This shaft takes a motor's 1,750 rpm to a bronze worm wheel, both ways, in oil. Distances are from the wheel's centre, motor side positive.

- Wheel: 40 teeth, pitch diameter 80.36 mm, throat 84.4 mm, on 50.8 mm centres. Right-handed single start, axial pitch 6.311 mm, 20° flanks.
- Bearing 6304 (20 mm bore) from -71.8 to -56.8 mm. It is the only one and holds thrust both ways.
- Motor shaft: 15.875 mm with a 4.76 mm square key, tip at +65.4 mm. It slides in, drives and supports this end. Oil must stay in when it is withdrawn.
- Seal: 28 mm track, +77 to +84 mm.

The worm enters from the bearing end through a 52 mm bore, is lowered into mesh three turns short of home and screwed in.

Thrust reaches 82.5 N m / 40.2 mm = 2,050 N, torque 3.05 N m. We have no thread grinder. Build 3,000 a year.

Without a thread grinder, the thread must keep its shape through hardening. 31CrMoV9 is turned and threaded from tempered bar, then nitrided. That needs no quench, so the flanks only want polishing for the bronze. The bearing seat and seal track are ground.

The thread is 32 mm long, about five pitches, with a run-out 16 mm in diameter for the tool at each end. The bearing sits between a 28 mm shoulder and a circlip groove, which hold thrust both ways.

The motor end is a 28 mm quill, the seal's own size. Its blind socket, 15.9 mm across and 46 mm deep, takes 40.6 mm of motor shaft and keeps the oil in. The keyway ends in a 21 mm relief, so the slotting tool runs out freely. It leaves 3.9 mm of steel above the key.

Behind the thread the quill grows from 16 to 28 mm on a 20° ramp. A square shoulder there would strike the wheel when the worm is lowered three turns short of home.

The model, in CadQuery:

```python
"""Worm shaft."""

import math
import cadquery as cq

SLIP = 0.07
SNUG = 0.012
BLIND_LEAD_IN, EDGE, RAMP_ANGLE = 1.5, 0.4, 20  # at the mouth of a bore that is entered unseen; at a shaft's step
CENTRES = 50.8
MODULE = 2
TEETH = 40
PRESSURE = 20
LEAD_ANGLE = 5.4
LEAD = math.pi * MODULE / math.cos(math.radians(LEAD_ANGLE))
WHEEL_D = TEETH * LEAD / math.pi
WORM_D = 2 * CENTRES - WHEEL_D
WORM_TIP, WORM_ROOT, WORM_L = WORM_D + 2 * MODULE, WORM_D - 2.5 * MODULE, 32
INCH_KEY = (35, 4.76, 4.76)  # ANSI B17.1, 3/16 in square
CAP_FACE = -75
GASKET_SET = 0.42
WORM_PLAY = 0.1
CAP_SPIGOT = 3.5
INPUT_D = 15.875
B6304 = (20, 52, 15, 30.2)
INPUT_SEAL = (28, 40, 7)
THRUST_X = CAP_FACE - GASKET_SET + CAP_SPIGOT + WORM_PLAY
CLIP_X = THRUST_X + B6304[2]
SHAFT_CLIP = (19, 1.3, 1.2)
CENTRE_HOLE = 3
QUILL_D, QUILL_END, SOCKET_D, SOCKET_L, SOCKET_KEY_L, SOCKET_RELIEF, RUN_OUT_D, RUN_OUT_END = INPUT_SEAL[0], 106, 15.9, 46, 39, (21, 3), 16, 26
WORM_STEPS = (THRUST_X - 3.5, [(20 + SNUG, CLIP_X), (QUILL_D, -RUN_OUT_END), (RUN_OUT_D, -WORM_L / 2), (WORM_TIP, WORM_L / 2),
                               (RUN_OUT_D, RUN_OUT_END), (QUILL_D, QUILL_END)], {RUN_OUT_END: (QUILL_D - RUN_OUT_D) / 2, QUILL_END: 1.5})


def key_seat(d):
    """From the axis to the floor of a shaft's inch keyway, which is half the key deep at its sides."""
    return (math.sqrt(d**2 - INCH_KEY[1] ** 2) - INCH_KEY[2]) / 2


def turn(*corners):
    """Revolves a section of (radius, z) corners about z."""
    return cq.Workplane("XZ").polyline(corners).close().revolve(360, (0, 0, 0), (0, 1, 0))


def shaft_section(start, steps, ramps):
    """The outline of a stepped shaft with its centre holes and lead-ins."""
    corners = [(0, start + CENTRE_HOLE), (CENTRE_HOLE / math.sqrt(3), start)]
    for k, (d, end) in enumerate(steps):
        r = d / 2
        for z, way, beyond in ((start, 1, steps[:k][::-1]), (end, -1, steps[k + 1:])):
            foot = r - ramps.get(z, EDGE)
            ramp = [(foot, z), (r, z + way * (r - foot) / math.tan(math.radians(RAMP_ANGLE)))]
            proud = all(d > other for other, _ in (beyond[:1] if z in ramps else beyond))
            corners += ramp[::way] if proud else [(r, z)]
        start = end
    return [*dict.fromkeys((round(r, 4), z) for r, z in corners), (CENTRE_HOLE / math.sqrt(3), start), (0, start - CENTRE_HOLE)]


def worm_gap(d):
    """The width of the worm's groove at a diameter."""
    return LEAD / 2 + (d - WORM_D) * math.tan(math.radians(PRESSURE))


THREAD_TURNS = math.ceil(WORM_L / 2 / LEAD)  # each way from the middle
SOCKET_KEY_TOP = key_seat(INPUT_D) + INCH_KEY[2] + 0.15

# With no thread grinder, the flanks are nitrided, which needs no quench, and polished to Ra 0.4
helix = cq.Workplane(obj=cq.Wire.makeHelix(LEAD, LEAD, WORM_D / 2))
groove = (
    cq.Workplane("XZ")
    .polyline([(d / 2, s * worm_gap(d) / 2) for d, s in ((WORM_ROOT, -1), (WORM_TIP + 1, -1), (WORM_TIP + 1, 1), (WORM_ROOT, 1))])
    .close()
    .sweep(helix, isFrenet=True)
)

shaft = turn(*shaft_section(*WORM_STEPS))
for k in range(-THREAD_TURNS, THREAD_TURNS):
    shaft = shaft.cut(groove.translate((0, 0, k * LEAD)))

clip_groove = (
    cq.Workplane("XY", origin=(0, 0, THRUST_X - SHAFT_CLIP[2]))
    .circle(QUILL_D / 2)
    .circle(SHAFT_CLIP[0] / 2)
    .extrude(SHAFT_CLIP[1])
)

key_end = QUILL_END - SOCKET_KEY_L
socket = turn(
    (0, QUILL_END),
    (SOCKET_D / 2 + BLIND_LEAD_IN, QUILL_END),
    (SOCKET_D / 2, QUILL_END - BLIND_LEAD_IN),
    (SOCKET_D / 2, key_end),
    (SOCKET_RELIEF[0] / 2, key_end),  # the keyway runs out here
    (SOCKET_RELIEF[0] / 2, key_end - SOCKET_RELIEF[1]),
    (SOCKET_D / 2, key_end - SOCKET_RELIEF[1]),
    (SOCKET_D / 2, QUILL_END - SOCKET_L),
    (0, QUILL_END - SOCKET_L),
)
keyway = cq.Workplane("XY", origin=(0, 0, key_end)).box(
    SOCKET_KEY_TOP, INCH_KEY[1] + SLIP, SOCKET_KEY_L, centered=(False, True, False)
)

result = shaft.cut(clip_groove).cut(socket).cut(keyway)
```
